- Built-in reference load of about 140 g for a 220 g balance. A fork lowers it on to the pan's post and lifts it off again.
- Datum: post axis, and the weight's underside when parked.
- Post: 8 mm shaft up the middle. Its collar, 2 mm below the parked weight, has a flat face of 19 mm and a 45 degree cone from 15.8 mm up to 11.8 mm.
- Fork: 1.5 mm sheet flanges at x ±19.25. Each has a rounded rest at y -8 and a rounded tip at y +8 that stands 1.2 mm higher.
- Guard ring: 54 mm bore, 6 to 8 mm above datum. In a knock the weight must touch it before the post.
- Two springs above, resting at 8 mm, 1.2 N/mm each, should press with about 2 N in all.
- A strong magnet works nearby.
- Mass must stay constant for years; 3,000 needed annually.

Constant mass beside a magnet calls for a metal that neither rusts nor is attracted, so the ring is turned from 316 stainless bar and polished.

The springs set the height: 2 N over two springs of 1.2 N/mm is 0.8 mm of lift, so the ring is 8.8 mm high. With a 12 mm bore, 140 g then needs 52 mm outside. That leaves 1 mm to the guard and 2 mm to the post, so a knock ends at the guard.

A 45 degree chamfer opens the bore to 16 mm below. It slides down the collar's cone and centres the ring within 0.1 mm before the underside lands on the flat face.

Two conical seats, 2.2 mm deep, take the fork's raised tips and bring the ring back to the same place each time it is parked. The front rests bear on the plain underside, so they do not fight the seats. Outer edges are chamfered 0.5 mm.

CAD program (OpenSCAD, mm):

```openscad
// Internal weight.

$fn = 128;

SIDES = [-1, 1];
WEIGHT_D = 52;
WEIGHT_H = 8.8;
WEIGHT_BORE = 12;
WEIGHT_CONE = 2;
DIMPLE = 2.2;
LIFT_T = 1.5;
FORK_W = 40;
TIP_Y = 8;
eps = 0.01;

DIMPLES = [for (s = SIDES) [s * (FORK_W - LIFT_T) / 2, TIP_Y]];

r = WEIGHT_D / 2;
bore = WEIGHT_BORE / 2;

difference() {
    rotate_extrude()
        polygon([
            [bore + WEIGHT_CONE, 0],
            [r - 0.5, 0],
            [r, 0.5],
            [r, WEIGHT_H - 0.5],
            [r - 0.5, WEIGHT_H],
            [bore, WEIGHT_H],
            [bore, WEIGHT_CONE]
        ]);

    // conical seats, which centre it on the fork each time it is parked
    for (p = DIMPLES)
        translate([p[0], p[1], -eps])
            cylinder(h = DIMPLE + eps, r1 = DIMPLE + eps, r2 = 0);
}
```
